Three small cameras look out through the covers of a warehouse cart, and each needs a stand on the cart's upper floor. Every camera is 30 mm square and weighs about 50 g, with two M3 threads in its back, 20 mm apart and level with the lens, and a plug between them. Two cameras have their lens 29 mm above the floor, the third 33 mm. The floor has pairs of M4 threads, 18 mm apart and 19 mm behind each camera's back. A deck closes the space 70 mm above the floor. The cart shakes on worn concrete, and the view must not drift. One stand should suit all three places, which makes 600 a year.

Two lens heights and one stand call for slots. The leg has two, 3.4 mm wide, that let the M3 screws sit anywhere from 29 to 33 mm above the floor. Between them a 9 mm slot passes the plug at either height.

The stand is an angle of 3 mm S235, laser-cut, bent once and plated. It is 46 mm high and, at 34 mm, barely wider than the camera; 3 mm of steel is stiff enough to hold the view. The camera sits on the leg's outer face.

The foot runs 28 mm back, away from the lens, so its screws can be reached from above behind the camera. Two 4.5 mm holes, 18 mm apart, keep the stand from turning. They are 19 mm back from the face, which leaves room for the screw heads beside the bend.

The part in CadQuery (millimetres):

```python
"""Camera bracket. Its slots suit the side cameras and the slightly higher one in the nose."""

import cadquery as cq

CLEAR = {3: 3.4, 4: 4.5, 5: 5.5, 6: 6.6, 8: 9, 10: 11}  # ISO 273 medium
BRACKET_T = 3
FLOOR_Z = 212
FLOOR_T = 8
FLOOR_TOP = FLOOR_Z + FLOOR_T
BRACKET_FOOT = 28
BRACKET_BOLT_BACK = 19
BRACKET_BOLTS = 18
CAMERA_BRACKET = (34, 46)
CAMERA_BOLTS = 20
SIDE_CAMERA_Z = 249
WIDE_CAMERA_Z = 253
SIDES = (-1, 1)  # left and right


def make_angle(width, height, foot, t):
    """An angle on z = 0: its leg's outer face is x = 0, its foot runs to +x."""
    return (
        cq.Workplane("XZ")
        .polyline([(0, 0), (foot, 0), (foot, t), (t, t), (t, height), (0, height)])
        .close()
        .extrude(width / 2, both=True)
        .edges("|Y and <X and <Z")
        .fillet(2 * t)
        .edges(cq.selectors.NearestToPointSelector((t, 0, t)))
        .fillet(t)
    )


BRACKET_HOLES = [(BRACKET_BOLT_BACK, side * BRACKET_BOLTS / 2) for side in SIDES]


def make_angle_bracket(width, height):
    return (
        make_angle(width, height, BRACKET_FOOT, BRACKET_T)
        .copyWorkplane(cq.Workplane("XY", origin=(0, 0, BRACKET_T)))
        .pushPoints(BRACKET_HOLES)
        .hole(CLEAR[4])
    )


slot_z = (SIDE_CAMERA_Z + WIDE_CAMERA_Z) / 2 - FLOOR_TOP
slot_travel = WIDE_CAMERA_Z - SIDE_CAMERA_Z

result = (
    make_angle_bracket(*CAMERA_BRACKET)
    .copyWorkplane(cq.Workplane("YZ"))
    .pushPoints([(side * CAMERA_BOLTS / 2, slot_z) for side in SIDES])
    .slot2D(slot_travel + CLEAR[3], CLEAR[3], 90)
    .cutBlind(BRACKET_T)
    .copyWorkplane(cq.Workplane("YZ"))
    .pushPoints([(0, slot_z)])
    .slot2D(slot_travel + 9, 9, 90)  # for the plug
    .cutBlind(BRACKET_T)
)
```
